Two taper roller bearings of a bevel pinion must go into a gear housing as one unit, whose depth is set by a shim. The datum plane lies 1 mm outside the housing's seat face; the shim fills that gap. Plus points away from the pinion.

- Housing: bore 68, reaching to -33; M6 threads 14 deep on a 79 mm circle, at 45° to the vertical; outside the seat face, a round chamber 92 across, which from +1.5 opens upwards into a wider one.
- Bearing cups: 55 outside, 13 wide, backs facing each other at -22 and -8. They must not creep.
- A gear 63 mm across turns from +11 outwards. Its pinion, 26 mm across and 42 mm above the shaft, turns from +10 outwards.
- Loads at peak: up to 14 kN radial at the front bearing, 6 kN along the axis in either direction.
- Oil stands at shaft height on both sides. It must reach both bearings and flow from one side to the other.
- The shim must be exchangeable with the bearings in place.
- Yearly need: 2,000.

The sleeve is round all over, so it is turned from continuously cast iron bar, which is dense and needs no pattern.

Its body is 68 mm less 0.035, for an easy sliding fit, and reaches from -35 to the datum plane. The cup bores are 0.03 mm under size, to press the cups in. About half of that goes into widening the body, by 0.015 mm. At 68 mm less 0.02, only 0.005 mm of play would be left, too little for an easy slide; 68 mm less 0.035 leaves 0.02 with the cups in. A 49 mm land between them, 14 mm long, backs both cups and sets their distance.

A flange 90 across and 7 thick sits on the shim. Four M6 screws hold it: 6 kN of thrust is 1.5 kN each. Two M6 jacking threads push the sleeve out when the shim is changed, so nothing pulls on the bearings.

For the oil, a groove 8 wide and 3 deep runs along the underside. A 6 mm hole leads from it in between the bearings, and another through the flange joins the two oil spaces. Over the front cup the groove leaves 3.5 mm of wall.

CAD program (FreeCAD, mm):

```python
"""Bearing sleeve."""

import math
import FreeCAD as App
import Part
from FreeCAD import Vector

RING_FIT = 0.03  # P7: the bores of the pressed cups are this much under size
SLEEVE_FIT = 0.035  # the body is turned this much under size: the pressed cups widen it by 0.015, which leaves 0.02 of play
LEAD = 0.5  # lead-in chamfer
CLEAR = {3: 3.4, 4: 4.5, 5: 5.5, 6: 6.6, 8: 9.0, 10: 11.0, 12: 13.5}
BEVEL_BEARING, BEVEL_BEARINGS_AT = (30, 55, 17, 13), (79, 127)  # 32006; the cones' back faces, from the apex of the pinion's pitch cone; the datum plane, z = 0, lies at SLEEVE_SEAT from there
SLEEVE_D, SLEEVE_FLANGE_D, SLEEVE_SEAT, SLEEVE_SCREW_R = 68, 90, 118, 39.5
SLEEVE_FLANGE_T = 7
DOWN = Vector(0, 0, -1)


def polar(r, degrees):
    return r * math.cos(math.radians(degrees)), r * math.sin(math.radians(degrees))


def around(r, count, start=0):
    return [polar(r, start + 360 * k / count) for k in range(count)]


def stepped(*steps, inside=False, lead=LEAD):
    """The (radius, z) line of steps (diameter, from, to), with a lead-in on every edge that stands out."""
    way, line = -1 if inside else 1, []
    for k, (d, start, end) in enumerate(steps):
        for z, into, other in ((start, 1, k - 1), (end, -1, k + 1)):
            rise = way * (d - steps[other][0]) / 2 if 0 <= other < len(steps) else math.inf
            c = min(lead, 0.6 * rise)
            line += [(d / 2 - way * c, z), (d / 2, z + into * c)][::into] if c > 0 else [(d / 2, z)]
    return line


def half_section(points):
    """A closed (radius, z) outline to revolve about Z."""
    corners = [Vector(r, 0, z) for r, z in points]
    return Part.Face(Part.makePolygon(corners + corners[:1]))


def turned(outer, inner):
    return half_section(outer + inner[::-1])


def drilled(d, depth, start, direction=DOWN):
    return Part.makeCylinder(d / 2, depth, start, direction)


CUP_SEATS = (BEVEL_BEARINGS_AT[0] + BEVEL_BEARING[2] - SLEEVE_SEAT, BEVEL_BEARINGS_AT[1] - BEVEL_BEARING[2] - SLEEVE_SEAT)
SLEEVE_NOSE, SLEEVE_BACK = CUP_SEATS[0] - BEVEL_BEARING[3], SLEEVE_FLANGE_T
SLEEVE_OUTER = stepped((SLEEVE_D - SLEEVE_FIT, SLEEVE_NOSE, 0), (SLEEVE_FLANGE_D, 0, SLEEVE_BACK))
SLEEVE_INNER = stepped((BEVEL_BEARING[1] - RING_FIT, SLEEVE_NOSE, CUP_SEATS[0]), (49, *CUP_SEATS), (BEVEL_BEARING[1] - RING_FIT, CUP_SEATS[1], SLEEVE_BACK), inside=True)
SLEEVE_SCREWS = around(SLEEVE_SCREW_R, 4, 45)
SLEEVE_JACKS = around(SLEEVE_SCREW_R, 2)
OILWAY_W, OILWAY_FLOOR, OILWAY_END, OIL_HOLE = 8, SLEEVE_D / 2 - 3, -1, 6  # along the underside: feeds the bearings, and joins the oil on the sleeve's two sides

sleeve = turned(SLEEVE_OUTER, SLEEVE_INNER).revolve(Vector(0, 0, 0), Vector(0, 0, 1), 360)

for x, y in SLEEVE_SCREWS:
    sleeve = sleeve.cut(drilled(CLEAR[6], SLEEVE_BACK, Vector(x, y, SLEEVE_BACK)))
for x, y in SLEEVE_JACKS:
    sleeve = sleeve.cut(drilled(6, SLEEVE_BACK, Vector(x, y, SLEEVE_BACK)))

# The oilway has a round end below the flange and runs out past the nose
half_w = OILWAY_W / 2
round_z = OILWAY_END - half_w
open_z = round_z + SLEEVE_NOSE
a = Vector(-half_w, -OILWAY_FLOOR, open_z)
b = Vector(-half_w, -OILWAY_FLOOR, round_z)
c = Vector(half_w, -OILWAY_FLOOR, round_z)
d = Vector(half_w, -OILWAY_FLOOR, open_z)
oilway = Part.Wire([
    Part.LineSegment(a, b).toShape(),
    Part.Arc(b, Vector(0, -OILWAY_FLOOR, OILWAY_END), c).toShape(),
    Part.LineSegment(c, d).toShape(),
    Part.LineSegment(d, a).toShape(),
])
sleeve = sleeve.cut(Part.Face(oilway).extrude(Vector(0, -OILWAY_W, 0)))

sleeve = sleeve.cut(drilled(OIL_HOLE, OILWAY_W, Vector(0, -OILWAY_FLOOR, sum(CUP_SEATS) / 2), Vector(0, 1, 0)))
sleeve = sleeve.cut(drilled(OIL_HOLE, SLEEVE_BACK - OILWAY_END + OILWAY_W / 2, Vector(0, -OILWAY_FLOOR - OIL_HOLE / 2 - 0.5, SLEEVE_BACK)))

result = sleeve.removeSplitter()
Part.show(result)
```
